- Turns the lead screw that sets a mower's cutting height, driven by a small pinion.
- Datum: z = 0 is the top of the screw's 626 bearing; z up.
- Screw end: 6 mm with a flat that leaves 5 mm, threaded M6 above z = 8 for a lock nut 10 across flats. The gear is clamped down onto the bearing's inner ring, 10.2 across.
- Pinion: module 1, 17 teeth, 20 degrees, 30 mm away; its teeth run from z = 4.2 to 9, over a flange that reaches under the gear.
- Screw heads stand round the bearing on a 12.8 mm radius, up to z = 3.2.
- Pinion speed 230 rpm; the screw needs about 90.
- Torque: 0.23 N m at stall.
- No relubrication; 20,000 a year.

At 30 mm between centres and module 1 the two gears share 60 teeth, so this one has 43. It turns the screw at 230 × 17 / 43 = 91 rpm.

Acetal runs without grease and moulds to tooth accuracy. At stall the teeth carry 0.23 / 0.0215 = 11 N, which over a 4.5 mm face is about 6 MPa at the root. Strength is no issue, so the gear can be thin.

The toothed part lies from 4.5 to 9, above the pinion's flange and clear of the screw heads. A 10 mm hub goes down to the bearing and bears on its inner ring only. A pocket 2 deep in the upper face leaves a web of 2.5, so the wall stays even and the rim round. The ring left round the bore supports the nut. A D-shaped bore takes the torque, with 0.12 of play. Three gates on the rim fill it evenly.

The model, in build123d:

```python
"""Lift gear. The top of the bearing, z = 0 in the brief, lies at z = 195 here; z is up in both."""

import math
from build123d import *

CUT = Mode.SUBTRACT
SIDES = (1, -1)
DRAFT = 1.0  # of the hub, in degrees
GEAR_MODULE = 1
GEAR_TEETH = 43
GEAR_Z = (199.5, 204)
BRIDGE_Z = 192
BRIDGE_T = 3


def tan(degrees):
    return math.tan(math.radians(degrees))


def polar(r, degrees):
    return r * math.cos(math.radians(degrees)), r * math.sin(math.radians(degrees))


def mitres(points, closed=False):
    """At each point of an anticlockwise line, the shift that moves the line outward by 1."""
    spots = [Vector(*p[:2]) for p in points]
    ways = [(b - a).normalized() for a, b in zip(spots, spots[1:] + spots[:closed])]
    outs = [Vector(w.Y, -w.X) for w in ways]
    pairs = zip(outs[-1:] + outs, outs) if closed else zip(outs[:1] + outs, outs + outs[-1:])
    return [(a + b) / (1 + a.dot(b)) for a, b in pairs]


def outline(corners, grow=0.0, z=0.0):
    """The anticlockwise wire through corners (x, y) or (x, y, radius), moved outward by grow."""
    spots = [Vector(c[0], c[1], z) + m * grow for c, m in zip(corners, mitres(corners, True))]
    turns = []
    for k, p in enumerate(spots):
        a, b = (spots[k - 1] - p).normalized(), (spots[(k + 1) % len(spots)] - p).normalized()
        r = corners[k][2] if len(corners[k]) > 2 else 0
        r = r and max(r + (grow if b.cross(a).Z > 0 else -grow), 0.3)
        half = math.acos(max(-1, min(1, a.dot(b)))) / 2
        turns.append((p + a * (r / math.tan(half)), p + (a + b).normalized() * (r / math.sin(half) - r), p + b * (r / math.tan(half))) if r else (p,))
    edges = []
    for here, there in zip(turns, turns[1:] + turns[:1]):
        edges += [Edge.make_three_point_arc(*here)] if len(here) == 3 else []
        edges.append(Edge.make_line(here[-1], there[0]))
    return Wire(edges)


def sketch(corners, plane=Plane.XY, grow=0.0):
    return plane * Face(outline(corners, grow))


def turned(corners, mode=Mode.ADD):
    """Adds or cuts the body of revolution of a half section (r, z), at the current locations."""
    add(Solid.revolve(sketch(corners, Plane.XZ), 360, Axis.Z), mode=mode)


def peg(d, z0, z1, mode=Mode.ADD, draft=DRAFT):
    """Adds or cuts a round boss, d across at z0 and narrowing toward z1, at the current locations."""
    r0, r1 = d / 2, d / 2 - abs(z1 - z0) * tan(draft)
    (low, lower), (high, upper) = sorted([(z0, r0), (z1, r1)])
    at = Plane.XY.offset(low)
    add(Solid.make_cone(lower, upper, high - low, at) if draft else Solid.make_cylinder(r0, high - low, at), mode=mode)


def involute(teeth, backlash=0.12):
    """The face of a spur gear of 20 degrees, with a tooth on +x."""
    pitch = GEAR_MODULE * teeth / 2
    base, tip, root = pitch * math.cos(math.radians(20)), pitch + GEAR_MODULE, pitch - 1.25 * GEAR_MODULE
    roll = lambda r: math.sqrt(max(r * r / base ** 2 - 1, 0)) - math.acos(min(base / r, 1))
    half = lambda r: math.degrees((math.pi * GEAR_MODULE / 2 - backlash) / (2 * pitch) + roll(pitch) - roll(r))
    start, edges = max(base, root), []
    for k in range(teeth):
        at = lambda r, side, n=k: polar(r, 360 * n / teeth + side * half(r))
        for side in SIDES:
            edges.append(Edge.make_three_point_arc(*[at(r, side) for r in (start, pitch, tip)]))
            edges += [Edge.make_line(at(root, side), at(start, side))] if start > root else []
        edges += [Edge.make_line(at(tip, -1), at(tip, 1)), Edge.make_line(at(root, 1), at(root, -1, k + 1))]
    return Face(Wire.combine(edges)[0])


def d_section(d, flat):
    with BuildSketch() as section:
        Circle(d / 2)
        with Locations((flat - d / 2, 0)):
            Rectangle(d, d, align=(Align.MIN, Align.CENTER), mode=CUT)
    return section.sketch


z0, z1 = GEAR_Z
with BuildPart() as gear:
    extrude(Plane.XY.offset(z0) * involute(GEAR_TEETH), z1 - z0, dir=(0, 0, 1))
    turned([(5.8, z0 + 2.5), (18, z0 + 2.5), (18.1, z1), (5.7, z1)], CUT)
    peg(10, z0, BRIDGE_Z + BRIDGE_T)
    peg(6.6, BRIDGE_Z + BRIDGE_T, BRIDGE_Z + BRIDGE_T + 1.2, CUT, 12)
    extrude(Plane.XY.offset(BRIDGE_Z) * d_section(6.12, 5.12), 15, mode=CUT)

result = gear.part
```
